The body of a keg coupler locks into the keg and carries probe, lever and gas line. Datum: keg axis, gasket's free lower edge z = 0, x toward the grip.

- Keg: 49 mm well; two opposite lugs 8 mm wide, 42 mm apart, undersides at z 11.8. Draw down 1.5 mm within a quarter turn clockwise; 290 N per lug.
- Gasket: back at z 8.5, holes 28.6 and 31 mm.
- Probe: 22.92 mm, slides 11.7 mm. O-rings 22.4 × 1.8 at z 18.5 and 50.5; gas enters between. Its 25.4 mm stop ring rises to z 14.
- Lever: 5.9 mm journal at x −25, z 63.3; 18.6 mm between eyes; 260 N. Pads land at z 56.4.
- Latch tongue, 2.4 to 5.6 mm wide: tip at x 23.8, z 62 raised, 180 N down; x 17, z 43.5 lowered, 165 N up.
- Gas adapter: G1/2 socket 13 mm deep, clamping a check valve with 14.5 × 2 mm flange and 10 × 15 mm barrel.
- 7 bar, beer; 20,000 a year.

So many arms on one barrel, at this volume, call for investment casting. I use the cast grade of 304 for beer and wet cellars, and machine only the bores, threads and sealing faces.

Two helical ramps, 47.4 mm across, rise 1.7 mm to a stop block. A back stop ends the untwisting with the lugs in the gaps. A turned lip, 32 mm over a 30 mm spigot, holds the gasket.

The bore is 23 mm with two 26 mm ring grooves, which squeeze the cord by about 13%. Below z 14 it widens to 27 mm, and this shoulder stops the probe's ring.

The catch post's outer face is an arc of 51 mm about the hinge, so the tongue can slide down it. At the top a slot and a pressed cross pin locate the tongue; the foot is undercut so that the load pulls it in.

The gas branch rises 18°. Its recess is 1.6 mm deep, so the valve's flange is squeezed by a fifth before metal seats.

CAD program (build123d, mm):

```python
"""Body."""

from math import radians, sqrt, tan
from build123d import *

G12 = 20.96
THREAD_LEAD = 1.4
FLANGE_Z, HUB_TOP, STEP_Z, RIM_Z = 8.5, 18.5, 37.5, 56.4
BAYONET_D, HUB_D, LOWER_D, UPPER_D = 47.4, 40.6, 31.2, 28.5
RAMP_START, RAMP_END, RAMP_TOP, RAMP_PITCH, BLOCK_ANGLE, GUSSET_W = 3, 6.3, 13.3, 13, 145, 3.2
BACK_STOP_W = 5  # on the far ramp's tail; it ends the untwisting with the lugs in the gaps
WING_X, WING_TOP, LEAD_IN, LEAD_IN_ANGLE = (-14.3, -10), 21.5, (-11.4, 14), 42
BRANCH_D, BRANCH_Z, BRANCH_ANGLE, BRANCH_L = 19.2, 27.5, 18, 44
BOSS_D, BOSS_AT, BOSS_OUT = 18.6, 25, 14
HINGE_X, HINGE_Z, HINGE_D, KNUCKLE_D, KNUCKLE_W, WEB_W = -25, 63.3, 6, 11, 18, 8
POST_R, POST_W, POST_X, POST_TOP, FOOT_Z, FOOT_ANGLE = 51, 8, 16.5, 66, 42, 22
PIN_D, CATCH_PIN = 3, (22.3, 0, 63.1)
NOTCH_W, LEDGE_Z, LEDGE_ANGLE = 4.8, 61.2, 3  # upper notch of the catch post
UNDERCUT_WALL, UNDERCUT = 1.2, [(22.3, 40.7), (17.7, 44.8), (15.8, 40.7)]  # lower notch: mouth, apex and back
BORE_D, SKIRT_Z, SKIRT_BORE, SHOULDER_Z = 23, 3.5, 27, 14
LIP_D, LIP_TOP, SPIGOT_D = 32, 5.5, 30  # seat of the base gasket
RING_Z = (18.5, 50.5)
GROOVE_D = 26
GROOVE_W = 2.4
EDGE_BREAK = 0.2
STUB_RELIEF, POCKET_D, POCKET_DEPTH, PORT_D = 2, 10.5, 18, 6  # gas inlet
RECESS_D, RECESS_DEPTH = 16, 1.6  # in the stub's end; it sets the squeeze of the duckbill's flange
PROBE_TOP = 100
FORK_IN = 24.4
ADAPTER_AT = 43.6
SOCKET_DEPTH = 13
STUB_END = ADAPTER_AT + SOCKET_DEPTH  # the adapter is tightened to 20 N m, metal to metal on the stub's end
BRANCH = Location((0, 0, BRANCH_Z), (0, BRANCH_ANGLE - 90, 0))
ALONG_Y, UP = (90, 0, 0), (Align.CENTER, Align.CENTER, Align.MIN)


def outline(*corners, plane=Plane.XZ):
    """A face through corners (u, v) or (u, v, radius)."""
    with BuildSketch(plane) as sketch:
        Polygon(*[corner[:2] for corner in corners], align=None)
        for u, v, radius in (corner for corner in corners if len(corner) == 3):
            fillet(sketch.vertices().sort_by_distance((u, v, 0))[0], radius)
    return sketch.sketch


def bayonet():
    """Two helical ramps that draw the coupler 1.5 down under the lugs of the keg's well."""
    radius, front = BAYONET_D / 2, -HUB_D / 2 - 0.2
    rise = RAMP_PITCH * (BLOCK_ANGLE - 90) / 360
    start, low = Rotation(Z=-90), RAMP_TOP - rise
    with BuildPart() as ramps:
        extrude(outline((RAMP_START + 0.8, FLANGE_Z), (HUB_D, FLANGE_Z), (HUB_D, RAMP_TOP), (RAMP_START, RAMP_TOP),
                        (RAMP_START, FLANGE_Z + 1, 1.5)), HUB_D, both=True)
        sweep(start * outline((LOWER_D / 2, low), (radius + 2, low), (radius + 2, HUB_TOP), (LOWER_D / 2, HUB_TOP)),
              start * Edge.make_helix(RAMP_PITCH, 1.2 * rise, radius, center=(0, 0, low)), is_frenet=True, mode=Mode.SUBTRACT)
        fillet(ramps.edges().sort_by_distance((RAMP_START, front, low))[0], 1.2)
        with Locations((0, radius, 0)):
            Box(2 * RAMP_END, BAYONET_D, BAYONET_D, mode=Mode.SUBTRACT)
        add(ramps.part.rotate(Axis.Z, 180))
        extrude(outline((RAMP_END, FLANGE_Z), (HUB_D, FLANGE_Z), (HUB_D, RAMP_TOP), (RAMP_END + BACK_STOP_W, RAMP_TOP, 1.5),
                        (RAMP_END + BACK_STOP_W, HUB_TOP, 1), (RAMP_END, HUB_TOP, 1)), -HUB_D)
        # A block on the far side ends the turn near 50 degrees; the near wing's underside leads a lug into the gap
        block = extrude(outline((front, FLANGE_Z), (0, FLANGE_Z), (0, HUB_TOP), (front, HUB_TOP, 1)), -HUB_D, mode=Mode.PRIVATE)
        add(split(block, Plane.XZ.rotated((0, 0, BLOCK_ANGLE)), Keep.BOTTOM, mode=Mode.PRIVATE))
        extrude(outline((front, FLANGE_Z), (-RAMP_END, FLANGE_Z), (-RAMP_END, WING_TOP, 0.6), (WING_X[1], WING_TOP, 1),
                        (WING_X[0], HUB_TOP, 1), (front, HUB_TOP, 1)), HUB_D)
        lead_in = outline((LEAD_IN[0], FLANGE_Z - 1), (LEAD_IN[1], FLANGE_Z - 1), (LEAD_IN[1], WING_TOP))
        extrude(lead_in.rotate(Axis.Z, -LEAD_IN_ANGLE), HUB_D, mode=Mode.SUBTRACT)
        extrude(outline((-HUB_D, FLANGE_Z), (-LOWER_D / 2 + 1, FLANGE_Z), (-LOWER_D / 2 + 1, BRANCH_Z), (-HUB_D, BRANCH_Z)), GUSSET_W / 2, both=True)
        Cylinder(radius, STEP_Z, align=UP, rotation=(0, 0, 90), mode=Mode.INTERSECT)
        fillet(ramps.edges(Select.NEW).filter_by_position(Axis.Z, FLANGE_Z + 0.1, BRANCH_Z - 1), 0.5)
    return ramps.part


def catch_post():
    """The latch's tongue runs down the post's arc and springs under its foot."""
    foot_x, root = HINGE_X + sqrt(POST_R**2 - (HINGE_Z - FOOT_Z)**2), BORE_D / 2
    with BuildPart() as post:
        with BuildSketch(Plane.XZ) as side:
            with Locations((HINGE_X, HINGE_Z)):
                Circle(POST_R)
            Polygon((root, FOOT_Z + (foot_x - root) * tan(radians(FOOT_ANGLE))), (foot_x, FOOT_Z), (POST_R, FOOT_Z),
                    (POST_R, POST_TOP), (POST_X, POST_TOP), (POST_X, RIM_Z - 3), (root, RIM_Z - 3), align=None, mode=Mode.INTERSECT)
            fillet(side.vertices().group_by(Axis.Y)[-1], 3.5)
            fillet([side.vertices().sort_by_distance(corner)[0] for corner in ((foot_x, FOOT_Z, 0), (POST_X, RIM_Z - 3, 0))], 1)
        extrude(amount=POST_W / 2, both=True)
        fillet([edge for edge in post.faces().filter_by(Axis.Y).edges() if edge.center().X > root + 1], 0.9)
    return post.part


def hinge_bracket():
    front, saddle = HINGE_X - 2, RIM_Z - 3.5
    with BuildPart() as bracket:
        extrude(outline((front, STEP_Z), (0, STEP_Z), (0, saddle), (HINGE_X + 6, saddle, 3), (HINGE_X + 3, HINGE_Z), (front, HINGE_Z)), WEB_W / 2, both=True)
        rim = bracket.faces().filter_by(Axis.Y).edges().filter_by_position(Axis.Z, STEP_Z + 1, HINGE_Z - 1)
        fillet(rim.filter_by_position(Axis.X, front, -1), 1.2)
        with Locations((HINGE_X, 0, HINGE_Z)):
            Cylinder(KNUCKLE_D / 2, KNUCKLE_W, rotation=(90, 0, 90))
        fillet(bracket.edges(Select.NEW), 2)
        fillet(bracket.faces().filter_by(lambda face: abs(face.center().Y) > WEB_W).edges(), 1)
    return bracket.part


def upper_notch():
    """With the lever raised, the latch's tongue lies over this slot's ledge, its tip against the catch pin."""
    with BuildPart() as notch:
        drop, x = POST_W * tan(radians(LEDGE_ANGLE)), CATCH_PIN[0]
        extrude(outline((x - POST_W, LEDGE_Z + drop), (x + POST_W, LEDGE_Z - drop), (x + POST_W, PROBE_TOP), (x - POST_W, PROBE_TOP)), NOTCH_W / 2, both=True)
    return notch.part


def lower_notch():
    """With the lever down, the tongue hooks into this undercut in the post's foot. It is open toward the die's far half."""
    with BuildPart() as notch:
        extrude(outline(*UNDERCUT, plane=Plane.XZ.offset(POST_W / 2 - UNDERCUT_WALL)), -POST_W)
    return notch.part


def body_outside():
    """The body's cast outside, without the turned spigot and stub."""
    with BuildPart() as body:
        revolve(outline((0, FLANGE_Z), (HUB_D / 2, FLANGE_Z), (HUB_D / 2, HUB_TOP, 1.5), (LOWER_D / 2, HUB_TOP, 1.5),
                        (LOWER_D / 2, STEP_Z - 1.2, 1), (UPPER_D / 2, STEP_Z, 2.5), (UPPER_D / 2, RIM_Z, 1.2), (0, RIM_Z)))
        with Locations(BRANCH):
            Cylinder(BRANCH_D / 2, BRANCH_L, align=UP)
        fillet(body.edges(Select.NEW), 2)
        add(hinge_bracket())
        fillet(body.edges(Select.NEW), 2)
        with Locations(BRANCH * Pos(0, 0, BOSS_AT)):  # undrilled place for a relief valve
            Cylinder(BOSS_D / 2, BOSS_OUT, rotation=ALONG_Y, align=UP)
        fillet(body.edges(Select.NEW), 1.5)
        fillet(body.faces().filter_by(Axis.Y).sort_by(Axis.Y)[0].edges(), 0.5)
        add(catch_post())
        fillet(body.edges(Select.NEW), 0.8)
        add(bayonet())
        fillet(body.edges(Select.NEW).filter_by_position(Axis.X, 0, HUB_D), 0.5)
        with Locations((UPPER_D / 2 + 1, 0, FOOT_Z - 1)):  # stops the tongue behind the lower notch
            Box(5, 4, 5, align=UP)
        add([upper_notch(), lower_notch()], mode=Mode.SUBTRACT)
    return body.part


bore, stub, neck = BORE_D / 2, G12 / 2, G12 / 2 - THREAD_LEAD
seat, floor = STUB_END - RECESS_DEPTH, STUB_END - POCKET_DEPTH
with BuildPart() as body:
    add(body_outside())
    revolve(outline((0, SKIRT_Z), (LIP_D / 2 - 0.8, SKIRT_Z), (LIP_D / 2, SKIRT_Z + 0.8), (LIP_D / 2, LIP_TOP),
                    (SPIGOT_D / 2, LIP_TOP), (SPIGOT_D / 2, FLANGE_Z), (0, FLANGE_Z)))
    revolve(outline((0, 0), (SKIRT_BORE / 2, 0), (SKIRT_BORE / 2, SHOULDER_Z), (bore + 0.3, SHOULDER_Z),
                    (bore, SHOULDER_Z + 0.8), (bore, HINGE_Z), (0, HINGE_Z)), mode=Mode.SUBTRACT)
    with Locations(*[(0, 0, z) for z in RING_Z]):
        Cylinder(GROOVE_D / 2, GROOVE_W, mode=Mode.SUBTRACT)
    chamfer(body.edges(Select.NEW), EDGE_BREAK)
    # G1/2 stub, the duckbill's recess and pocket, and the gas port between the O-rings
    revolve(BRANCH * outline((0, BRANCH_L), (neck, BRANCH_L), (neck, BRANCH_L + STUB_RELIEF), (stub, BRANCH_L + STUB_RELIEF),
                             (stub, STUB_END - THREAD_LEAD), (neck, STUB_END), (0, STUB_END)), Axis(BRANCH))
    revolve(BRANCH * outline((0, 0), (PORT_D / 2, 0), (PORT_D / 2, floor - 0.8), (POCKET_D / 2, floor), (POCKET_D / 2, seat),
                             (RECESS_D / 2, seat), (RECESS_D / 2, STUB_END), (0, STUB_END)), Axis(BRANCH), mode=Mode.SUBTRACT)
    for place, diameter in (((HINGE_X, 0, HINGE_Z), HINGE_D), (CATCH_PIN, PIN_D)):
        with Locations(place):
            Cylinder(diameter / 2, FORK_IN, rotation=ALONG_Y, mode=Mode.SUBTRACT)

result = body.part
```
